One bracket is to hold the starboard camera pod and its lamp on the deck of an underwater vehicle. Together they weigh under 0.5 kg, but they get knocked. The origin is on the deck, below the centre of the pod's face; x runs aft, y outboard.

The face's centre is 99 mm up, and the pod's axis leans 30° forward from upright. Behind a 92 mm flange the can is 54 mm across, from 14 to 48 mm behind the face. The flange has a 3.4 mm hole, 36 mm from the axis on the forward side, to set the pod's rotation. A cable fitting, 18.5 mm across its corners, stands 12 mm out of the can's bottom.

The lamp is 30 mm across and 50 mm long, level, at y = 45 and 36 mm up, with its front at x = −28 and its cable at the back. The 5 mm deck has 4.5 mm holes at (12, 0) and (45, ±19). We need two a year, and both units must come out for service.

Two round bodies at different angles on one foot would take several set-ups to mill. Printed in PA12 powder, the shape is free.

The foot is 54 × 60 × 10 mm, with three holes for M4 inserts, screwed from below. A neck 36 mm wide rises into a half cup that carries the can. The pod's flange stops on the cup's rim, 0.3 mm before the can would touch the floor, and a 24 mm hole in the floor clears the cable fitting.

At the cup's mouth a slit ring, 26 mm long with a wall of nearly 5 mm, closes on the can under one M3 pinch screw. The bore is 54.3 mm, so the pod slides in before the ring is tightened. A 3 mm peg enters the flange's hole and sets the rotation.

The lamp has its own slit ring, 16 mm long, and stops against a low shoe. The shoe reaches only the lower part of the lamp's back, so the cable leaves freely. Undoing one screw frees either unit.

The part in CadQuery (millimetres):

```python
"""Starboard cradle. A half cup grows out of the neck and carries the pod's slit ring; the lamp stops on a shoe behind its own ring."""

import cadquery as cq

CLEAR = {2.5: 2.9, 3: 3.4, 4: 4.5, 5: 5.5}  # ISO 273 medium holes
INSERT_L = {3: 5, 4: 6}
DECK_Z, DECK_T = 230, 5
DECK_TOP = DECK_Z + DECK_T
CAMERA_Z = DECK_TOP + 99
CAMERA_TILT = 30
BEZEL_T = 9
CAN_D = 54
CAN_L = 39
CAN_FLANGE_T = 5
CAN_GLAND_HEAD = 12
PEG_X = -36
PEG_D = 3
PEG_H = 3.5
CAN_Z0 = -BEZEL_T - CAN_L
CRADLE_D, CRADLE_L, CRADLE_FOOT, CRADLE_FOOT_X, CRADLE_FOOT_T, CRADLE_PLAY, CUP_FLOOR = 64, 26, (54, 60), 29, 10, 0.3, 6
CRADLE_SCREWS = ((12, 0), (45, 19), (45, -19))
LAMP_D, LAMP_L, LAMP_X, LAMP_Y, LAMP_Z, LAMP_BAND_D, LAMP_BAND_X, LAMP_BAND_L = 30, 50, -28, 45, 36, 37, -2, 16  # on the cradle
LUG_W, LUG_REACH, SLIT = 16, 5, 2


def led_in(plane, d, depth, lead):
    """A bore with a chamfered mouth."""
    profile = [(0, 0), (d / 2 + lead, 0), (d / 2, -lead), (d / 2, -depth), (0, -depth)]
    tool = cq.Workplane("XZ").polyline(profile).close().revolve(360, (0, 0, 0), (0, 1, 0))
    return cq.Workplane(obj=tool.val().moved(plane.location))


ON_CRADLE = cq.Location((0, 0, CAMERA_Z - DECK_TOP), (0, -CAMERA_TILT, 0))
CRADLE_TOP = -BEZEL_T - CAN_FLANGE_T

top, can_depth = cq.Plane(ON_CRADLE * cq.Location((0, 0, CRADLE_TOP))), CRADLE_TOP - CAN_Z0 + CRADLE_PLAY
lamp, lamp_depth = cq.Plane((LAMP_BAND_X, LAMP_Y, LAMP_Z), (0, 0, 1), (-1, 0, 0)), LAMP_X + LAMP_L - LAMP_BAND_X

CRADLE_CLAMPS = [top.toWorldCoords((CRADLE_D / 2 + LUG_REACH, 0, -CRADLE_L / 2)).toTuple(),
                 (LAMP_BAND_X + LAMP_BAND_L / 2, LAMP_Y, LAMP_Z + LAMP_BAND_D / 2 + LUG_REACH)]

cradle = (
    cq.Workplane("XY")
    .box(*CRADLE_FOOT, CRADLE_FOOT_T, centered=(True, True, False))
    .edges("|Z")
    .fillet(12)
    .translate((CRADLE_FOOT_X, 0, 0))
)

side = (
    cq.Sketch()
    .polygon([(2, 1), (36, 1), (36, CRADLE_FOOT_T), (24, 30), (22, 54), (2, 42), (2, 1)])
    .vertices(cq.selectors.NearestToPointSelector((24, 30, 0)))
    .fillet(25)
    .reset()
)
cradle = cradle.union(cq.Workplane("XZ").placeSketch(side).extrude(18, both=True))

cradle = cradle.union(
    cq.Workplane("XY")
    .box(LAMP_BAND_L - 4, LAMP_Y - 10, 14)
    .translate((LAMP_BAND_X + LAMP_BAND_L / 2 + 2, (LAMP_Y + 10) / 2, LAMP_Z - 4))
)

for plane, outer, length, depth, open_from in (
    (top, CRADLE_D, CRADLE_L, can_depth + CUP_FLOOR, 0),
    (lamp, LAMP_BAND_D, LAMP_BAND_L, lamp_depth + 3, -8),
):
    reach = outer / 2 + 2 * LUG_REACH
    ring = (
        cq.Workplane(plane)
        .circle(outer / 2)
        .extrude(-length)
        .union(cq.Workplane(plane).center(reach / 2, 0).rect(reach, LUG_W).extrude(-length))
        .cut(cq.Workplane(plane).center(outer / 2, 0).rect(outer, SLIT).extrude(-length))
    )
    cup = (
        cq.Workplane(plane)
        .circle(outer / 2)
        .extrude(-depth)
        .cut(cq.Workplane(plane).center(open_from + outer / 2, 0).rect(outer, 2 * outer).extrude(-depth))
    )
    cradle = cradle.union(ring).union(cup)

peg = cq.Workplane(top).center(PEG_X, 0)
cradle = cradle.union(peg.rect(PEG_D + 8, PEG_D + 6).extrude(-6, combine=False))
cradle = cradle.union(peg.circle(PEG_D / 2).extrude(PEG_H, combine=False))

cradle = cradle.cut(led_in(top, CAN_D + CRADLE_PLAY, can_depth, 1))
cradle = cradle.cut(cq.Workplane(top).circle(24 / 2).extrude(-(can_depth + CAN_GLAND_HEAD + 4)))  # room for the penetrator
cradle = cradle.cut(led_in(lamp, LAMP_D + CRADLE_PLAY, lamp_depth, 1))

for clamp in CRADLE_CLAMPS:
    cradle = cradle.cut(cq.Workplane("XZ", origin=clamp).circle(CLEAR[3] / 2).extrude(LUG_W / 2, both=True))

cradle = cradle.cut(cq.Workplane("XY").pushPoints(CRADLE_SCREWS).circle(5 / 2).extrude(INSERT_L[4] + 2))

result = cradle
```
